Low on the calf, a patient's leg needs a rest that keeps it off the moving tube of a drive. The rest spans two steel plates that stand 138 mm apart inside. Each plate offers two 3.3 mm holes, 44 mm apart, one above the other; take the line through them as datum. The tube, 31 mm across, swings and comes as near as 28.5 mm behind that line, and fingers can get in between. At worst the rest carries the whole 50 N of the lower leg. A foam pad will be stuck to its front, and 2,000 are needed each year for use indoors.

A rigid rest would make a pinch point with the tube, so this one is a sling of 1.5 mm webbing that gives way to a finger. It is die cut with its holes, about 170 mm long and 55 mm wide. The width leaves 5.5 mm of webbing beyond each hole's centre.

Each end lies flat on its plate from 6 mm ahead of the hole line to 7 mm behind it, then turns across. The middle hangs 15 mm behind the line, which leaves 13.5 mm to the tube.

So flat a sling pulls hard on its ends. At a slope of about 5° each carries 25 / sin 5° = 290 N before the webbing sags further. That is 290 / (55 × 1.5) = 3.5 MPa in the webbing, but too much to leave to two bare rivet holes, so each end is to be clamped over its full width. The front corners are rounded to 3 mm.

The part in build123d (millimetres):

```python
"""Calf band."""

import math
from build123d import *

SHEET = 2
STAND_W = 75
BUSH_FLANGE_T = 2
CALF_W = STAND_W - SHEET - BUSH_FLANGE_T
CALF_IN = CALF_W - SHEET
BAND_RIVET_PITCH = 44
BAND_H = 55
BAND_FRONT = -6
BAND_CORNER, BAND_BACK, BAND_BOW = (11.5, -CALF_IN, 5), 28, 15  # 11.5 and 15 are behind the hole line, CALF_IN and 28 from the middle between the plates; 5 is a radius
RIVET_D = 3.2
RIVET_PLAY = 0.1
STRAP_T = 1.5


def bend_at(before, corner, after):
    """Unit vectors into and out of a corner, and the angle that it turns through (left is positive)."""
    a, b = (Vector(corner[:2]) - Vector(before[:2])).normalized(), (Vector(after[:2]) - Vector(corner[:2])).normalized()
    return a, b, math.atan2(a.cross(b).Z, a.dot(b))


def outline(corners):
    """A face from corners, each sharp or with its own radius."""
    stops = []
    for before, corner, after in zip(corners[-1:] + corners[:-1], corners, corners[1:] + corners[:1]):
        point, r = Vector(corner[:2]), sum(corner[2:])
        a, b, turn = bend_at(before, corner, after)
        reach = r * math.tan(abs(turn) / 2)
        stops.append((point - a * reach, a, point + b * reach))
    with BuildSketch(mode=Mode.PRIVATE) as sketch:
        with BuildLine():
            for (start, way, end), following in zip(stops, stops[1:] + stops[:1]):
                if start != end:
                    TangentArc(start, end, tangent=way)
                if end != following[0]:
                    Line(end, following[0])
        make_face()
    return sketch.sketch


def beside(path, gap):
    """The path that runs parallel to another, gap to its left."""
    corners = []
    for k, corner in enumerate(path):
        before = path[k - 1] if k else [2 * p - q for p, q in zip(corner[:2], path[1])]
        after = path[k + 1] if k + 1 < len(path) else [2 * p - q for p, q in zip(corner[:2], path[-2])]
        a, b, turn = bend_at(before, corner, after)
        point = Vector(corner[:2]) + Vector(0, 0, 1).cross(a + b).normalized() * (gap / math.cos(turn / 2))
        corners.append((point.X, point.Y, *(r - math.copysign(1, turn) * gap for r in corner[2:])))
    return corners


def strip(path, t):
    """Section of the bent webbing: path is its outer face, and the webbing lies to the left of it."""
    return outline(path + beside(path, t)[::-1])


def mirrored(half):
    """A path on the near side, carried on through its mirror image on the far side."""
    return half + [(x, -y, *r) for x, y, *r in half[::-1]]


with BuildPart() as band:
    with BuildSketch():
        add(strip(mirrored([(BAND_FRONT, -CALF_IN), BAND_CORNER, (BAND_BOW, -BAND_BACK, 60)]), STRAP_T))
    extrude(amount=BAND_H / 2, both=True)
    fillet(band.edges().filter_by(Axis.Y).group_by(Axis.X)[0], 3)
    with BuildSketch(Plane.XZ):
        with GridLocations(0, BAND_RIVET_PITCH, 1, 2):
            Circle((RIVET_D + RIVET_PLAY) / 2)
    extrude(amount=CALF_IN, both=True, mode=Mode.SUBTRACT)

result = band.part
```
